- Presses a diamond blade against a keyed flange on a stone saw's spindle. It is taken off at every blade change.
- Datum: the blade's front face. The spindle's arbor is 49.96 mm across and ends 13 mm in front of it. A 44.5 mm relief follows, and an M48 thread starts at 19 mm.
- The keyed flange behind the blade touches it on a ring from 190 to 250 mm across.
- The blade nut has a clamping face up to 74 mm across.
- The blade must keep 170 mm of free depth at 600 mm diameter.
- Peak torque 250 N m at 1470 rpm, in water and stone grit.
- 60 a year.

The blade is driven by friction on the keyed flange, so this part only has to press evenly opposite it. At a mean radius of 110 mm and a friction of 0.1, holding 250 N m takes 250 / (0.1 x 0.11) = 23 kN from the nut.

A recess 190 mm across and 2 mm deep puts that force on the same outer ring as the keyed flange. The blade is therefore pinched between matching faces and not bent. At 250 mm across, the flange leaves 175 mm of a 600 mm blade free.

The disc is 14 mm thick, with a hub 110 mm across that brings the total to 20 mm. That is 1 mm past the start of the thread, so the nut clamps the flange before it runs out of thread.

It is turned from C45 with a 50 mm bore, so that bore and clamping face run true together.

The model, in OpenSCAD:

```openscad
// Outer flange.

$fn = 360;

LEAD_IN = 0.5;
ARBOR_D = 50;
FLANGE_D = 250;
OUTER_FLANGE = [[FLANGE_D, 14], [110, 6]];      // [diameter, length]
OUTER_FLANGE_BORE = [[190, 2], [ARBOR_D, 18]];

// Length of the first n steps.
function length_of(steps, n) = n == 0 ? 0 : steps[n - 1][1] + length_of(steps, n - 1);

// Whether step k stands proud of its neighbour n, or ends the part there.
function proud(steps, k, n, out) =
    n < 0 || n >= len(steps) || out * (steps[k][0] - steps[n][0]) > 2 * LEAD_IN;

// Radius and height along a stepped shaft or bore, with a lead-in on every proud edge.
function contour(steps, inside = false) =
    let (out = inside ? -1 : 1)
    [for (k = [0 : len(steps) - 1])
        let (
            r = steps[k][0] / 2,
            z = length_of(steps, k),
            top = z + steps[k][1]
        )
        each concat(
            proud(steps, k, k - 1, out) ? [[r - out * LEAD_IN, z], [r, z + LEAD_IN]] : [[r, z]],
            proud(steps, k, k + 1, out) ? [[r, top - LEAD_IN], [r - out * LEAD_IN, top]] : [[r, top]]
        )
    ];

function reversed(points) = [for (i = [len(points) - 1 : -1 : 0]) points[i]];

module turned(steps, bore) {
    rotate_extrude()
        polygon(concat(contour(steps), reversed(contour(bore, true))));
}

turned(OUTER_FLANGE, OUTER_FLANGE_BORE);
```
